Four struts push up the deck of a warehouse carrier, each from a swinging lever below to a lug above. 1,200 are needed a year.

- Pin centres: 110 mm apart, and equal in all four so that the deck stays level.
- Each pin offers a surface 19.95 mm across and 15.5 mm long, between two faces. The part needs some side float there, as the welded frames vary.
- Load: up to 4 kN, mostly pushing.
- Motion: the lower pin swings through 60° with its lever; the strut itself stays within about 2° of upright.
- Room: 24 mm from the lower pin's centre down to the base plate, 29 mm from the upper pin's centre up to the lift plate. With the deck down, the head of the lever's other pin comes within 12.4 mm of the line between the strut's pin centres.
- No grease can reach the joints. Dry indoor air.

A flat strut is enough for a load that stays in one plane. It is laser cut from 12.7 mm S355, which leaves 2.8 mm of float on the 15.5 mm pins.

The joints must run dry, so each eye is bored to 23 for a PTFE-lined wrapped bush of 20 x 23. With a bush 12 long the pressure is 4,000 / (20 x 12) = 17 N/mm². Both eyes are bored in one set-up, which keeps the 110 mm equal from link to link. A 0.5 mm lead-in on one face guides the bush.

The eyes have R18: 6.5 mm of steel round the bush, and 6 mm left above the base plate. The shank between them is 18 wide, which clears the head of the lever's other pin by 3.4 mm, and carries 4,000 / (18 x 12.7) = 17 N/mm². It runs into the eyes with R20.

The part in FreeCAD (millimetres):

```python
"""Lift link, drawn lying flat: the lower pin's centre is at the origin, the upper pin's on +x."""

from math import sqrt
import FreeCAD as App
import Part
from FreeCAD import Vector

T13 = 12.7
LEAD = 0.5
LINK = 110
BOSS_R = 18
PIN_BUSH = 23


def lever_outline(length, root_r, tip_r, waist, neck_r=20):
    """Two bosses on the x axis, joined by a narrower shank."""
    necks = []
    for x, r, inward, side in (
        (0, root_r, 1, -1),
        (length, tip_r, -1, -1),
        (length, tip_r, -1, 1),
        (0, root_r, 1, 1),
    ):
        boss = Vector(x, 0, 0)
        reach = sqrt((r + neck_r) ** 2 - (waist / 2 + neck_r) ** 2)
        centre = Vector(x + inward * reach, side * (waist / 2 + neck_r), 0)
        on_boss = boss + (centre - boss) * (r / (r + neck_r))
        on_shank = Vector(centre.x, side * waist / 2, 0)
        to_middle = (on_boss + on_shank) * 0.5 - centre
        middle = centre + to_middle * (neck_r / to_middle.Length)
        necks.append((on_boss, middle, on_shank))
    a, b, c, d = necks
    outline = [
        Part.Arc(a[0], a[1], a[2]),
        Part.LineSegment(a[2], b[2]),
        Part.Arc(b[2], b[1], b[0]),
        Part.Arc(b[0], Vector(length + tip_r, 0, 0), c[0]),
        Part.Arc(c[0], c[1], c[2]),
        Part.LineSegment(c[2], d[2]),
        Part.Arc(d[2], d[1], d[0]),
        Part.Arc(d[0], Vector(-root_r, 0, 0), a[0]),
    ]
    return Part.Face(Part.Wire([curve.toShape() for curve in outline]))


length = LINK
waist = 18
far_r = BOSS_R
far_bore = PIN_BUSH

link = lever_outline(length, BOSS_R, far_r, waist).extrude(Vector(0, 0, T13))
for x, d in ((0, PIN_BUSH), (length, far_bore)):
    link = link.cut(Part.makeCylinder(d / 2, T13 + 2, Vector(x, 0, -1)))
    link = link.cut(Part.makeCone(d / 2, d / 2 + LEAD, LEAD, Vector(x, 0, T13 - LEAD)))

result = link
Part.show(result)
```
